In a robot's turret this fixed part holds the head's two bearings and a coil that picks up a 71 kHz signal from a spool turning round it. z 0 is the top of four frame posts.

- Posts at (−10, 11) and (10, −11), with M3 threads, and plain at (10, 11) and (−5, −14.5).
- Frame bore 21 H7 on the axis, z −8 to −5; it sets the gears' centres.
- A motor stands beyond y 11, up to z −3.5.
- Bearings 5 × 16 × 5, from z −9 and from z 6. A 7 mm shaft collar comes up to the lower one.
- Spool bore 50 mm; the head's hub turns above z 14.
- Coil: 110 turns of 0.4 mm wire, ends led down near (−12, −18).
- Robot lifted by its head: 20 N, upward or sideways, at z 78.
- 20 a year, one per turret.

A metal former would be a shorted turn right under the coil at 71 kHz, so this is acetal, turned from bar. The spigot is turned first and then holds the piece while the 16 mm bore for both bearings is cut in one pass, which keeps them in line.

The spigot is 20.96 mm across. It locates in the 21 mm seat and passes the motor by 0.5 mm. A 2 mm lip with a 13 mm hole carries the lower bearing's outer ring and lets the collar through. Above the upper bearing is a circlip groove. An upward pull of 20 N puts about 1 MPa on it.

Sideways, the upper bearing presses with 113 N, or 1.4 MPa on its seat.

The winding groove, 10.5 × 2.5 mm, is just over half filled by the copper. The 47 mm cheeks leave 1.5 mm to the spool. Two counterbored holes meet the threaded posts, and a 1.2 mm hole takes the coil's ends down.

The part in build123d (millimetres):

```python
"""Coil former. Carries the fixed coil outside, and both bearings of the turret in one bore.

Here z 0 is the spigot's foot, 11 mm below the top of the frame's posts. The constants give heights above the floor, and z() converts them.
"""

from build123d import *

M3_CLEAR = 3.4
BEARING_D, BEARING_W, BEARING_Z, BEARING_SPAN = 16, 5, 84, 15  # 625
BEARING_TOP = BEARING_Z + BEARING_SPAN + BEARING_W
CLIP_GROOVE, CLIP_SLOT = 16.8, 1.1  # DIN 472, 16 x 1
FORMER_D, FORMER_CORE, FORMER_SPIGOT, FORMER_LIP, FORMER_CHEEK = 47, 42, 21, 13, 1.5
FORMER_FOOT, FORMER_Z, FORMER_TOP = 82, 93, 106.5
FORMER_SCREWS = [(-10, 11), (10, -11)]
FORMER_SINK, FORMER_SINK_D = 3, 6.5  # counterbores
FORMER_SEATED = FORMER_SPIGOT - 0.04  # in a seat H7, which is bored in one set-up with the motor's pilot hole and so fixes the gears' centres
TAIL_AT, TAIL_HOLE = (-12.2, -18), 1.2  # the fixed coil's ends pass here


def half_section(points):
    """A turned outline from (radius, z) corners, to revolve about z."""
    with BuildSketch(Plane.XZ) as section:
        with BuildLine():
            Polyline(*points, close=True)
        make_face()
    return section.sketch


z = lambda height: height - FORMER_FOOT
bore, core, rim, spigot = BEARING_D / 2, FORMER_CORE / 2, FORMER_D / 2, FORMER_SEATED / 2
section = half_section([
    (FORMER_LIP / 2, 0), (spigot - 0.5, 0), (spigot, 0.5), (spigot, z(FORMER_Z)), (rim, z(FORMER_Z)), (rim, z(FORMER_Z + FORMER_CHEEK)),
    (core, z(FORMER_Z + FORMER_CHEEK)), (core, z(FORMER_TOP - FORMER_CHEEK)), (rim, z(FORMER_TOP - FORMER_CHEEK)), (rim, z(FORMER_TOP)),
    (bore + 0.3, z(FORMER_TOP)), (bore, z(FORMER_TOP - 0.3)), (bore, z(BEARING_TOP + CLIP_SLOT)), (CLIP_GROOVE / 2, z(BEARING_TOP + CLIP_SLOT)),
    (CLIP_GROOVE / 2, z(BEARING_TOP)), (bore, z(BEARING_TOP)), (bore, z(BEARING_Z)), (FORMER_LIP / 2, z(BEARING_Z))])
with BuildPart() as former:
    revolve(section, Axis.Z)
    with Locations(*[(x, y, z(FORMER_TOP)) for x, y in FORMER_SCREWS]):
        CounterBoreHole(M3_CLEAR / 2, FORMER_SINK_D / 2, FORMER_SINK)
    with Locations((*TAIL_AT, z(FORMER_Z))):
        Hole(TAIL_HOLE / 2, FORMER_CHEEK)

result = former.part
```
